- Carries the flux and the coils of a three-phase motor: 1 N m continuous, 3 N m peak, 200 Hz.
- Turning inside it: an eight-pole magnet rotor, 53 mm in diameter, to run with a 0.5 mm gap and little cogging.
- Twelve coils, one to a tooth, each 48 turns of 0.6 mm wire, laid by a needle that needs a 2 mm lane. Slot paper is 0.25 mm thick.
- From the motor axis (x across, y up): four M5 tie bolts at (±21, ±37) and a 3 mm spring pin at (39, 16).
- The stack is also the motor's outer wall. It continues a cross-shaped section 87 mm across flats, with arms 55 mm wide, 3 mm outer corners and 8 mm flutes.
- Stack length 28 mm; 1,120,000 sheets a year at 0.5 mm.

At 200 Hz, ordinary 0.5 mm electrical steel is adequate, and a progressive die is the only sensible way to make a million sheets. Bore and outline are punched together so that they run true.

The bore is 54 mm for the 0.5 mm gap. Teeth are 6 mm wide. Behind its mouth, each slot has about 70 mm² for 96 wires, or 27 mm² of copper, which leaves room for paper and needle. The mouth is 2 mm wide, as the needle needs.

With twelve teeth and eight poles, the yoke carries about 0.58 of a tooth's flux, so it wants 3.5 mm. The tightest place, inside a bolt hole, has 4.4 mm.

Each tooth face has two notches as wide as a slot mouth. Together with the mouths they make 36 even gaps. That raises the cogging from 24 to 72 cycles a turn, where it is much weaker.

The part in build123d (millimetres):

```python
"""Stator lamination."""

import math
from build123d import *

FLANGE = 90
BODY = 87
LOBE = 55
LOBE_R = 3
FLUTE_R = 8
CAST_R = 1
TIE_AT = (21, 37)
TIE_HOLE = 5.5
STACK_PIN_AT = (39, 16)
STACK_PIN_D = 3
SHEET = 0.5  # sheets are stacked to height, not by count, and the baked stack is ground on both faces to its length within 0.05; it is drawn of even sheets
TEETH = 12
STATOR_BORE = 54
TOOTH_W, SHOE_R, YOKE_R, SLOT_MOUTH = 6, 28.4, 35.4, 2  # the winding needle passes the mouth, and a lane as wide stays free down the slot
TOOTH_NOTCH_DEPTH, TOOTH_NOTCH_R = 0.6, 0.3  # two on each tooth, as wide as a slot's mouth: they cancel the cogging
SLOT_R = 1


def corners(x, y):
    return [(x, y), (-x, y), (-x, -y), (x, -y)]


TIE_BOLTS = corners(*TIE_AT)


def body_outline(grow=0):
    """The body's section, grown all round."""
    with BuildSketch(mode=Mode.PRIVATE) as outline:
        Rectangle(BODY + 2 * grow, LOBE + 2 * grow)
        Rectangle(LOBE + 2 * grow, BODY + 2 * grow)
        outer = outline.vertices().group_by(lambda v: round(math.hypot(v.X, v.Y), 3))[-1]
        fillet(outer, max(LOBE_R + grow, CAST_R))
        fillet([v for v in outline.vertices() if abs(abs(v.X) - abs(v.Y)) < 1e-6], FLUTE_R - grow)
    return outline.sketch


def radial_bars(width, inner, outer, count, start):
    with BuildSketch(mode=Mode.PRIVATE) as bars:
        with PolarLocations((inner + outer) / 2, count, start):
            Rectangle(outer - inner, width)
    return bars.faces()


FAR = FLANGE  # a radius outside of everything


def slot_room(inset=0):
    """The room between the tooth on +x and the next one, drawn in by inset, without its mouth."""
    half = 180 / TEETH
    with BuildSketch(mode=Mode.PRIVATE) as room:
        with Locations(Rot(0, 0, -half) * Pos(SHOE_R + inset, TOOTH_W / 2 + inset)):
            Rectangle(FAR, FAR, align=(Align.MIN, Align.MIN))
        Circle(YOKE_R - inset, mode=Mode.INTERSECT)
        Rectangle(FAR, FAR, align=(Align.MIN, Align.MAX), mode=Mode.INTERSECT)
        fillet([v for v in room.vertices() if v.Y < -1], SLOT_R - inset)
        mirror(about=Plane.XZ)
    return room.sketch.rotate(Axis.Z, half)


def slot_lane(width, start=STATOR_BORE / 2 - 1, end=YOKE_R - 1):
    """A strip down the middle of that slot."""
    return radial_bars(width, start, end, 1, 180 / TEETH)[0]


def slot_outline():
    with BuildSketch(mode=Mode.PRIVATE) as slot:
        add(slot_room())
        add(slot_lane(SLOT_MOUTH))
    return slot.sketch


def frame_outline(bore):
    with BuildSketch(mode=Mode.PRIVATE) as frame:
        add(body_outline())
        Circle(bore / 2, mode=Mode.SUBTRACT)
        with Locations(TIE_BOLTS):
            Circle(TIE_HOLE / 2, mode=Mode.SUBTRACT)
        with Locations(STACK_PIN_AT):
            Circle(STACK_PIN_D / 2, mode=Mode.SUBTRACT)
    return frame.sketch


def tooth_notches():
    """With the slots' mouths they make 36 even gaps round the bore."""
    with BuildSketch(mode=Mode.PRIVATE) as notches:
        for side in (1, -1):
            with PolarLocations(STATOR_BORE / 2, TEETH, side * 60 / TEETH):
                RectangleRounded(2 * TOOTH_NOTCH_DEPTH, SLOT_MOUTH, TOOTH_NOTCH_R)
    return notches.sketch


with BuildPart() as lamination:
    with BuildSketch():
        add(frame_outline(STATOR_BORE))
        with PolarLocations(0, TEETH):
            add(slot_outline(), mode=Mode.SUBTRACT)
        add(tooth_notches(), mode=Mode.SUBTRACT)
    extrude(amount=SHEET)

result = lamination.part
```
